- The first bone of an artificial finger, between palm and fingertip, closed by one cord and opened by elastic bands. 400 a year.
- Datum: the knuckle axis. The fingertip's axis lies parallel, 23 mm ahead.
- Palm: slot 6 wide; room of radius 5.6 round the axis, running on to 6.4 behind it from the underside up to 3.5 above, under a bridge whose front face is 0.5 behind the axis, from 5.6 to 7.2 above it. Cheeks of radius 6 beside the slot, rising rearward at 35° from their round front. Band hook on the bridge, seat 7.2 above the axis. Palm underside 6 below.
- Fingertip, from its own axis: fork slot 5.6, clear to 6 round the axis and to 7.5 ahead below it; cheeks of radius 6, 11 wide; shoulders 4.8 behind, above the axis; band hook's end face 4.5 ahead, from 4.9 to 7 above.
- Both pins: 4.8 diameter, fixed in the neighbours.
- Motion, on centred pins: straight to 85° at the knuckle, to 80° at the tip, with firm stops.
- Cord: 0.9 thick, to pass 4 below both axes; 25 N, peak 57 N.
- Neighbouring fingers at 14 pitch.

This is a link with a tongue at each end, and the cord's pull runs from one pin to the other. I print it in PLA on its flat underside, so the beads run from tongue to tongue.

The tongues are 5.4 and 5.0 mm wide, 0.3 mm clear on each side, with 5.2 mm bores. The body tapers from about 12.5 to 11.5 mm in width, which clears the next finger.

A shoulder across the rear tongue butts on the palm's bridge when the finger is straight. The heels underneath are cut to meet the palm at 85° and the tip at 80°.

The cord lies in a groove round each tongue. Between them a 2 mm guide holds it up near both pins as the finger curls; its floor ends in lips of R1.4, so that the line doesn't chafe. Two hooks, each with a small lip, hold the bands in line with those of the neighbours.

The model, in FreeCAD:

```python
"""Finger segment."""

import math
import FreeCAD as App
import Part
from FreeCAD import Vector

SEGMENT = 23
FINGER_RANGE = 80
OVERTRAVEL = 5  # of a knuckle on a centred pin; it loses this once the cord has taken up the pin's play
PLAY = 0.3
GAP = 0.4
CHEEK_R, REAR_TONGUE_R, FRONT_TONGUE_R = 6, 5, 5.5
CHEEK_ROOM = 0.9  # the cord's pull takes up 0.3 of it
NOSE_SLOPE = 35
KNUCKLE_SLOT, FORK_SLOT = 6, 5.6
SLOT_TOP = 3.5
TONGUE_ROOT = 11.3
HOOK_W, HOOK_H, HOOK_LIP = 3, 2.1, 0.6
BAND_H = 1
KNUCKLE_SEAT, TIP_SEAT = 7.2, 4.9
PALM_HOOK, REAR_HOOK = (0.5, 5.5), (0.2, -7)
FRONT_HOOK = (-4.5, 3)
HOOK_ROOM = 1.8
FINGER_PIN = dict(d=4.8)
SEGMENT_ROWS = [(-3, 12.6, 9), (-11, 12.2, 8.2), (-22, 11, 6.8)]
SHOULDER = 4.8
GUIDE_Y, GUIDE_Z, GUIDE_LIP = (-1.4, -20.9), -3.2, 1.4  # cord guide and the radius of its lips; it holds the cord to both pins as the finger curls
BOSS_W = 16.4
CORD = 0.9
TUNNEL = 2
CORD_R = 4  # its arm about a straight finger joint

X = Vector(1, 0, 0)


def polar(r, angle):
    return r * math.cos(math.radians(angle)), r * math.sin(math.radians(angle))


def rounded(y, width, bottom, top, upper, lower):
    """A rectangular section with its upper and lower corners rounded."""
    half = width / 2
    corners = []
    for x, z, r, start in (
        (half - upper, top - upper, upper, 0),
        (upper - half, top - upper, upper, 90),
        (lower - half, bottom + lower, lower, 180),
        (half - lower, bottom + lower, lower, 270),
    ):
        offsets = [polar(r, start + turn) for turn in (0, 45, 90)]
        corners.append([Vector(x + dx, y, z + dz) for dx, dz in offsets])
    edges = []
    for i, corner in enumerate(corners):
        edges.append(Part.LineSegment(corners[i - 1][2], corner[0]).toShape())
        edges.append(Part.Arc(*corner).toShape())
    return Part.Wire(edges)


def block(x, y, z):
    """A box between the given pairs of coordinates."""
    return Part.makeBox(*(abs(b - a) for a, b in (x, y, z)), Vector(min(x), min(y), min(z)))


def polygon(*points):
    """A face in the YZ plane."""
    corners = [Vector(0, y, z) for y, z in points]
    return Part.Face(Part.makePolygon(corners + corners[:1]))


def outline(middle, *points):
    """A face in the YZ plane, closed by an arc from the last point through the middle to the first."""
    corners = [Vector(0, y, z) for y, z in points]
    arc = Part.Arc(corners[-1], Vector(0, *middle), corners[0]).toShape()
    return Part.Face(Part.Wire([arc] + Part.makePolygon(corners).Edges))


def across(face, half):
    """Extrudes a face in the YZ plane to both sides."""
    return face.translated(Vector(-half, 0, 0)).extrude(Vector(2 * half, 0, 0))


def rod(r, length, y):
    """A cylinder along x, centred on the YZ plane."""
    return Part.makeCylinder(r, length, Vector(-length / 2, y, 0), X)


def tab(start, end, width, z):
    """A level strip along y, square at its start and round at its end."""
    r = math.copysign(width / 2, end - start)
    a, b, c, d = Vector(r, start, z), Vector(r, end - r, z), Vector(-r, end - r, z), Vector(-r, start, z)
    arc = Part.Arc(b, Vector(0, end, z), c).toShape()
    return Part.Face(Part.Wire([arc] + Part.makePolygon([c, d, a, b]).Edges))


def hook(span, seat, root):
    """A post for a band. Its lip keeps the band on."""
    stop, end = span
    way = math.copysign(1, end - stop)
    low, high = seat + BAND_H, seat + BAND_H + HOOK_LIP
    post = tab(stop, end, HOOK_W, seat - root).extrude(Vector(0, 0, root + BAND_H))
    slope = tab(stop, end, HOOK_W, low).extrude(Vector(0, way * HOOK_LIP, HOOK_LIP))
    back = block((-HOOK_W / 2, HOOK_W / 2), (stop, stop + 2 * way * HOOK_LIP), (low, high))
    lip = tab(stop, end + way * HOOK_LIP, HOOK_W, high).extrude(Vector(0, 0, HOOK_H - BAND_H - HOOK_LIP))
    return post.multiFuse([slope, back, lip]).removeSplitter()


def band_groove(span, seat, width):
    """The room round a hook."""
    stop, end = span
    way = math.copysign(1, end - stop)
    return tab(stop - 3 * way, end + HOOK_ROOM * way, width, seat).extrude(Vector(0, 0, 12))


def nose(r):
    """The side outline of a knuckle: round in front, rising toward the back of the hand."""
    touch = polar(r, 90 + NOSE_SLOPE)
    rise = polar(45, NOSE_SLOPE)
    far = (touch[0] + rise[0], touch[1] + rise[1])
    return outline((-r, 0), (0, -r), (0, -r - 3), (far[0], -r - 3), far, touch)


rows = SEGMENT_ROWS
rear_stop = FINGER_RANGE + OVERTRAVEL
front_stop = FINGER_RANGE
guide = GUIDE_Y

loft = Part.makeLoft([rounded(y, width, -CHEEK_R, top, 0.3 * width, 0.6) for y, width, top in rows], True, False, False, 8)
# A true plane for the underside, so that it joins with the undersides of the tongues
under = min(loft.Faces, key=lambda f: f.CenterOfMass.z)
rim = [e.Curve.toShape(e.FirstParameter, e.LastParameter) for e in under.Edges]
sole = Part.Face(Part.Wire(Part.sortEdges(rim)[0]))
skin = Part.makeCompound([f for f in loft.Faces if not f.isSame(under)] + [sole])
skin.sewShape()
part = Part.Solid(skin.Shells[0])

rear_sweep = across(polygon((0, -CHEEK_R), (20, -CHEEK_R), (20, 3), (0, 3)), BOSS_W)
front_sweep = across(polygon((-20, -CHEEK_R), (0, -CHEEK_R), (0, 3), (-20, 3)), BOSS_W)
part = part.cut([
    across(nose(CHEEK_R + CHEEK_ROOM), BOSS_W),
    rear_sweep.rotated(Vector(0, 0, 0), X, -rear_stop),
    rod(CHEEK_R + CHEEK_ROOM, 2 * BOSS_W, -SEGMENT),
    block((-BOSS_W, BOSS_W), (-SEGMENT - 5, -SEGMENT + SHOULDER), (0, 12)),
    front_sweep.rotated(Vector(0, 0, 0), X, front_stop).translated(Vector(0, -SEGMENT, 0)),
]).removeSplitter()

# Tongues
for y, way, slot, r, top in ((0, -1, KNUCKLE_SLOT, REAR_TONGUE_R, REAR_TONGUE_R), (-SEGMENT, 1, FORK_SLOT, FRONT_TONGUE_R, TIP_SEAT)):
    crown, chin = (y - way * math.sqrt(r**2 - top**2), top), polar(r, -70)
    tongue = outline(
        (y - way * r, 0),
        (y - way * chin[0], chin[1]),
        (y + way, -CHEEK_R),
        (y + way * TONGUE_ROOT, -CHEEK_R),
        (y + way * TONGUE_ROOT, top),
        crown,
    )
    part = part.fuse(across(tongue, slot / 2 - PLAY)).removeSplitter()

# Shoulder across the whole rear tongue, which butts on the palm's bridge under the band
half = KNUCKLE_SLOT / 2 - PLAY
part = part.fuse(block((-half, half), (REAR_HOOK[1], PALM_HOOK[0]), (SLOT_TOP, KNUCKLE_SEAT))).removeSplitter()

# Band hooks
part = part.cut(band_groove(REAR_HOOK, KNUCKLE_SEAT, FORK_SLOT)).removeSplitter()
part = part.fuse(hook(REAR_HOOK, KNUCKLE_SEAT, 3)).removeSplitter()
part = part.fuse(hook(FRONT_HOOK, TIP_SEAT, 2.2).translated(Vector(0, -SEGMENT, 0))).removeSplitter()

# Bores
bore_r = (FINGER_PIN["d"] + GAP) / 2
part = part.cut([rod(bore_r, BOSS_W, y) for y in (0, -SEGMENT)]).removeSplitter()
part = part.makeChamfer(0.3, [e for e in part.Edges if isinstance(e.Curve, Part.Circle) and abs(e.Curve.Radius - bore_r) < 0.005])

# Cord way: a groove round each tongue, and between them the guide, whose floor ends in rounded lips
floor_top = GUIDE_Z - TUNNEL / 2
floor = block((-TUNNEL, TUNNEL), guide, (floor_top - CHEEK_R, floor_top))
floor = floor.makeFillet(GUIDE_LIP, [e for e in floor.Edges if e.CenterOfMass.z > floor_top - 0.01 and abs(e.CenterOfMass.x) < 0.01])
roof = GUIDE_Z + TUNNEL / 2
cord_way = across(polygon((-SEGMENT - 7, -7), (7, -7), (7, 2), (0, 2), (0, roof), (-SEGMENT - 7, roof)), TUNNEL / 2)
cord_way = cord_way.cut([rod(CORD_R - CORD / 2, 2 * TUNNEL, y) for y in (0, -SEGMENT)] + [floor])
part = part.cut(cord_way).removeSplitter()

result = part
Part.show(result)
```
